A robot's bag claw hangs from a plate on two parallel bars, which carry the jaw shafts and air cylinders. Datum: middle of the bar's length.
- Above: four M8 screws from the plate at ±35 and ±105 mm.
- Below: two bearing blocks at ±150 mm, feet 112 x 20 mm, each on two M8 screws 90 mm apart; an M6 rubber buffer at 250 mm.
- At ±300 mm: a flanged bush, 22 mm body, 46 mm flange, four M4 screws on a 36 mm circle. The one at -300 mm enters from the outside and carries the cylinder; the other enters from the inside.
- The cylinder pushes 1,870 N along the bar, 60 mm to one side of it.
- Every kilogram counts at the end of a long arm.
- Make 200 a year.

Weight points to aluminium: in 6061 this bar weighs 1.7 kg, against 5.0 kg in steel. It is a plain rectangle, so it is sawn from flat bar, then drilled, reamed and tapped in a jig.

The section is 50 x 20 mm. The 20 mm matches the bearing feet and leaves 6 mm beside each M8 thread. The 50 mm covers the 46 mm bush flange. It also keeps the upper and lower M8 holes apart where they meet at ±105 mm; about 7 mm of metal stays between their drill points.

The cylinder's offset push bends the bar sideways with 1,870 x 0.06 = 112 N m. At the bush, where a 22 mm hole leaves 28 mm of height, that is 112,000/1,867 = 60 MPa, about a quarter of the alloy's yield.

A length of 660 mm leaves 7 mm beyond each flange. Anodising protects the surface.

CAD program (OpenSCAD, mm):

```openscad
// Side bar, lying on its inside face: x runs along it from the middle, +y is up in the claw and +z points to the outside.

$fn = 96;
eps = 0.01;

// directions that the holes run in, as rotations of +z
UP = [0, 0, 0];
DOWN = [180, 0, 0];
FAR = [-90, 0, 0];
NEAR = [90, 0, 0];

PITCH = [[4, 0.7], [6, 1], [8, 1.25]];
CLAW_SCREW_YS = [-105, -35, 35, 105];
SIDE_BAR = [660, 50, 20];
PIVOT_Y = 300;
BUSH_SEAT = 22;
BUSH_CIRCLE = 36;
JAW_BEARING_BOLTS = 90;
JAW_Y = 150;
JAW_BUFFER_Y = 250;

// Blind tapped hole, running along +z from the origin.
module tapped(d, depth) {
    pitch = lookup(d, PITCH);
    // the tap drill runs two pitches past the thread
    core = (d - pitch) / 2;
    floor_z = depth + 2 * pitch;
    rotate_extrude()
        polygon([
            [0, -eps],
            [d / 2, -eps],
            [d / 2, depth],
            [core, depth],
            [core, floor_z],
            [0, floor_z + 0.6 * core]
        ]);
}

module on_circle(d, count, start = 0) {
    for (k = [0 : count - 1])
        rotate(start + 360 * k / count)
            translate([d / 2, 0, 0])
                children();
}

module side_bar_holes() {
    // bush seats
    for (side = [-1, 1])
        translate([side * PIVOT_Y, 0, -eps])
            cylinder(d = BUSH_SEAT, h = SIDE_BAR[2] + 2 * eps);

    // bush screws, from the outside at one end and from the inside at the other
    translate([-PIVOT_Y, 0, SIDE_BAR[2]])
        on_circle(BUSH_CIRCLE, 4, 45)
            rotate(DOWN) tapped(4, 8);
    translate([PIVOT_Y, 0, 0])
        on_circle(BUSH_CIRCLE, 4, 45)
            rotate(UP) tapped(4, 8);

    // claw screws
    for (x = CLAW_SCREW_YS)
        translate([x, SIDE_BAR[1] / 2, SIDE_BAR[2] / 2])
            rotate(NEAR) tapped(8, 16);

    // jaw bearing bolts
    for (side = [-1, 1], i = [-1, 1])
        translate([side * JAW_Y + i * JAW_BEARING_BOLTS / 2, -SIDE_BAR[1] / 2, SIDE_BAR[2] / 2])
            rotate(FAR) tapped(8, 18);

    // jaw buffer
    translate([JAW_BUFFER_Y, -SIDE_BAR[1] / 2, SIDE_BAR[2] / 2])
        rotate(FAR) tapped(6, 12);
}

difference() {
    translate([-SIDE_BAR[0] / 2, -SIDE_BAR[1] / 2, 0])
        cube(SIDE_BAR);
    side_bar_holes();
}
```
